On each axis of a pan and tilt head, a ring on the shaft keeps the hub and its gear at the right distance from the nearest ball bearing. Sizes along the shaft count from the bearing's face.

- Shaft: 25.39 mm. The ring is slid on by hand.
- Bearing: the inner ring is 27.7 mm outside and turns with the shaft. The outer ring, 28.1 to 31.75 mm, does not, and its face is level with the inner one.
- The hub's end face, 27.94 mm across, lies at 4.74 mm.
- Four gear screws with 5.7 mm heads stand on a 34 mm circle round the hub. The heads reach to within 3.4 mm of the bearing's face.
- It carries up to 34 N along the shaft.
- Open air with some dust, so the bearing should be covered as far as possible.
- 1,000 a year.

This is a round part with two working faces, so it is turned from 6061-T6 tube and then faced parallel at 4.74 mm. The bore is 25.44 mm, 0.05 mm over the shaft, and slides on by hand.

Toward the bearing it ends in a pad 27.5 mm across and only 0.3 mm high. The pad touches the inner ring alone. Behind it a flange of 31.75 mm, 2 mm thick, reaches over the whole bearing and covers it against dust, while staying 0.3 mm off the outer ring.

The flange cannot run on to the hub, because the gear's screw heads are in the way. There the ring drops to a 27.5 mm neck, which passes the heads by 0.4 mm, and the flange stays 1.1 mm above them. The neck also gives the hub a flat ring to bear on.

CAD program (CadQuery, mm):

```python
"""Spacer. z = 0 bears on the bearing's inner ring, the neck on the hub."""

import cadquery as cq

IN = 25.4
EDGE = 0.3  # broken edges
SHAFT_D = IN
CARRIER_H = 3.2
FLANGE_D, FLANGE_H = 1.25 * IN, 2
PAD_D, PAD_H = 27.5, 0.3  # bears on the inner ring only
SLIP = 0.04  # of the bore over the nominal 25.4; the shaft itself is 25.39
GEAR_GAP = 5 / 16 * IN

bore, back, top = (SHAFT_D + SLIP) / 2, PAD_H + FLANGE_H, GEAR_GAP - CARRIER_H

spacer = (
    cq.Workplane("XY")
    .circle(PAD_D / 2)
    .extrude(top)
    .union(
        cq.Workplane("XY", origin=(0, 0, PAD_H))
        .circle(FLANGE_D / 2)
        .extrude(FLANGE_H)
        .faces(">Z")
        .edges()
        .chamfer(EDGE)
    )
    .cut(cq.Workplane("XY").circle(bore).extrude(top))
)

result = spacer.edges(cq.selectors.RadiusNthSelector(0)).chamfer(EDGE)
```
